Four times a year a robot needs this cover for its left forearm, against scrapes and knocks on carpet. With the datum in the elbow axis (x outward, y back, z up, mm), the forearm is a tapering metal channel, 32 wide at z −46 and 26 at z −88, whose front face lies at y −16 and whose open back lies at y 6, with five pairs of tie holes at x ±4.5, z −52 to −80; the elbow's fork and screws reach x ±25. The elbow folds forward by 130°, and the upper arm's sleeve, 25 out from the same middle, must then pass inside the cover or clear of it. With the arm straight, the sleeve's lower edge lies at z 17 and its front at y −8.5. It should weigh little and come off without removing any screw.

The cover has to hug the wrist yet leave room for a folding elbow, so it is a tapered wrap. Flat sides with rounded corners can be wrapped from one flat blank, and a simple mandrel is enough for four a year. ABS sheet of 2 mm takes that shape when hot and is light and tough.

The outer side flares from x 21 at the wrist to about 43 over the elbow, and the back from y 13 to 48 before trimming. At the elbow's height the inside is then about 39 out, which clears both fork and sleeve. The inner side ends at about z −46, so that the arm can fold; only an outer wing covers the joint, and its top edge slopes down toward the back.

The seam is a 1 mm gap in front. Cable ties through five pairs of 2.2 mm holes close it and hold the cover to the channel. There are also a notch in the outer side at the wrist and two 3 mm holes beside the lacing.

The part in CadQuery (millimetres):

```python
"""Forearm guard."""

import cadquery as cq

GUARD_T = 2  # ABS sheet of sleeves and forearm guards
HAND_FRONT = 16
GUARD_TOP, GUARD_WRIST = 14, -88
GUARD_IN, GUARD_OUT, GUARD_BACK = 19, (21, 44), (13, 48)  # at the wrist and at the elbow
GUARD_R, GUARD_INNER_R = 12, 6
GUARD_NOTCH = (-2, 10, 9)  # in its outer side, at the wrist: middle, half width and height
LACE_X, LACE_TOP, LACE_PITCH, LACE_ROWS, LACE_HOLE = 4.5, -52, 7, 5, 2.2
LACE_Z = [LACE_TOP - k * LACE_PITCH for k in range(LACE_ROWS)]
LACE_HOLES = [(s * LACE_X, z) for s in (-1, 1) for z in LACE_Z]
FLAP_HOLES, FLAP_HOLE_D = [(-8.5, -62), (-11, -66)], 3  # in the guard's inner flap, beside the lacing
THROUGH = 200


def both_sides(half):
    """The corners of an outline that is symmetric about its upright axis."""
    return [*half, *[(-x, y) for x, y in reversed(half)]]


def make_forearm_guard():
    """The left one: a sheet wrapped hot round a tapered mandrel, and laced in front. It flares out and back over the elbow.

    The solid named mandrel is the cover's outside; the real mandrel is smaller by the sheet's thickness on every side."""
    front = -HAND_FRONT - GUARD_T
    side_view = (
        cq.Workplane("YZ")
        .polyline([(front, GUARD_WRIST), (GUARD_BACK[0], GUARD_WRIST), (GUARD_BACK[1], GUARD_TOP), (front, GUARD_TOP)])
        .close()
        .extrude(THROUGH, both=True)
    )
    mandrel = (
        cq.Workplane("XZ")
        .polyline([(-GUARD_IN, GUARD_WRIST), (GUARD_OUT[0], GUARD_WRIST), (GUARD_OUT[1], GUARD_TOP), (-GUARD_IN, GUARD_TOP)])
        .close()
        .extrude(THROUGH, both=True)
        .intersect(side_view)
    )
    mandrel = mandrel.edges().filter(
        lambda e: GUARD_WRIST + 1 < e.Center().z < GUARD_TOP - 1 and e.Center().x > 0
    ).fillet(GUARD_R)
    mandrel = mandrel.edges().filter(
        lambda e: GUARD_WRIST + 1 < e.Center().z < GUARD_TOP - 1 and e.Center().x < 0
    ).fillet(GUARD_INNER_R)

    # cut away over the elbow, so that the arm can fold
    elbow = (
        cq.Workplane("XZ")
        .polyline([(-30, -47), (2, -43), (16, -30), (26, -14), (36, GUARD_TOP + 1), (-30, GUARD_TOP + 1)])
        .close()
        .extrude(THROUGH, both=True)
    )
    top = (
        cq.Workplane("YZ")
        .polyline([(front - 3, GUARD_TOP - 1), (55, -10), (55, GUARD_TOP + 2), (front - 3, GUARD_TOP + 2)])
        .close()
        .extrude(THROUGH, both=True)
    )
    notch = (
        cq.Workplane("YZ", origin=(0, GUARD_NOTCH[0], GUARD_WRIST))
        .polyline(both_sides([(GUARD_NOTCH[1], -1), (GUARD_NOTCH[1] / 3, GUARD_NOTCH[2])]))
        .close()
        .extrude(THROUGH)
    )
    # seam and lacing holes
    lacing = (
        cq.Workplane("XZ", origin=(0, front + 2, 0))
        .rect(1, THROUGH)
        .pushPoints(LACE_HOLES)
        .circle(LACE_HOLE / 2)
        .pushPoints(FLAP_HOLES)
        .circle(FLAP_HOLE_D / 2)
        .extrude(4)
    )
    trim = elbow.union(top).union(notch).union(lacing)

    skin = cq.Shell.makeShell(mandrel.faces("not (<Z or >Z)").vals()).cut(trim.val())
    sheet = cq.Face.thicken(cq.Shell.makeShell(skin.Faces()), -GUARD_T)
    guard = cq.Solid.makeSolid(sheet.Shells()[0])
    return cq.Workplane(obj=guard)


result = make_forearm_guard()
```
